Where the encoder cable enters a servo motor, a small opening in the rear cover has to be shut to IP67. Design what shuts it.

The cover offers a flat metal seat, 15 long in y and 39 wide in x at its front edge, 38.4 at its rear. Along the front edge a wall of the cover rises 3.7 above the seat. Take the datum 7.35 from its rear edge, on the middle line, with y to the rear and z = 0 on the seat. The opening is 14.4 in x and 8.8 in y at the seat, centred on (2.8, -1.2). Threads: M2 at (±14, -4.2) and M2.5 at (±17, 4.8). The M2 screws have 90° countersunk heads, the others pan heads on washers.

A rubber gasket 1 mm thick lies on the seat and should end up squeezed by a fifth, however hard the screws are tightened. It is cut away round the screws.

The 5.2 mm cable passes at (2.8, -1.2) through a grommet made for a 7 mm hole in a 2 mm plate. The grommet's inner lip presses on a metal flange that holds the cable.

The part also has to conduct to the cover for earthing. 50,000 a year.

The lid needs stiffness over the gasket, metal contact with the cover and five holes. A die casting in A380 gives all of it with no machining after the die.

The plate is 2 mm thick, as the grommet asks, and 39 x 14.7 mm, so it follows the seat and stands over its sides by 0.3 mm at most, at the rear.

Four round bosses, 4.4 mm across, stand 0.8 mm below the plate, one round each screw. They land on the metal seat and stop the squeeze of the 1 mm gasket at 0.2 mm, whatever the screw torque. They also carry the earth path.

Holes and countersinks are cast. All holes are drafted 4°, so the cable's hole runs from 7.1 mm at the top to about 6.8 mm at the plate's underside, which the rubber takes up. The countersinks are 4.5 mm wide at the top. The upper edge is rounded by 0.4 mm.

The model, in build123d:

```python
"""Cable lid; z = 0 is the plate's underside, 0.8 above the cover's seat."""

from build123d import *

INSIDE_DRAFT = 4
POCKET_DRAFT = 6
CLEAR = {2: 2.4, 2.5: 2.9, 3: 3.4, 5: 5.5}
STOP_D = 4.4  # bosses round the lid's screws limit its gasket's squeeze to a fifth
BOX_W = 39
LID_T = 2
LID_L = 14.7
LID_CORNER = 1
LID_GAP = 0.8
GROMMET_X = 2.8
GROMMET_Y = -1.2
GROMMET_HOLE = 7
SUNK_SPOTS = [(x, -4.2) for x in (-14, 14)]
PAN_SPOTS = [(x, 4.8) for x in (-17, 17)]
SUNK_HEAD_D = 4.5
SUNK_HOLE = 2.5
HANGING = (Align.CENTER, Align.CENTER, Align.MAX)


def level(z):
    return Plane.XY.offset(z)


def lid_holes():
    with BuildPart() as holes:
        with BuildSketch(level(LID_T)):
            with Locations((GROMMET_X, GROMMET_Y)):
                Circle(GROMMET_HOLE / 2 + 0.05)
            with Locations(*PAN_SPOTS):
                Circle(CLEAR[2.5] / 2 + 0.1)
            with Locations(*SUNK_SPOTS):
                Circle(SUNK_HOLE / 2 + 0.15)
        extrude(amount=-LID_T - LID_GAP, taper=INSIDE_DRAFT)
        with Locations(level(LID_T)), Locations(*SUNK_SPOTS):
            Cone(SUNK_HOLE / 2, SUNK_HEAD_D / 2, (SUNK_HEAD_D - SUNK_HOLE) / 2, align=HANGING)
    return holes.part


with BuildPart() as lid:
    with BuildSketch():
        RectangleRounded(BOX_W, LID_L, LID_CORNER)
    extrude(amount=LID_T, taper=INSIDE_DRAFT)
    fillet(lid.edges().group_by(Axis.Z)[-1], 0.4)
    with BuildSketch(), Locations(*PAN_SPOTS, *SUNK_SPOTS):
        Circle(STOP_D / 2)
    extrude(amount=-LID_GAP, taper=POCKET_DRAFT)
    add(lid_holes(), mode=Mode.SUBTRACT)

result = lid.part
```
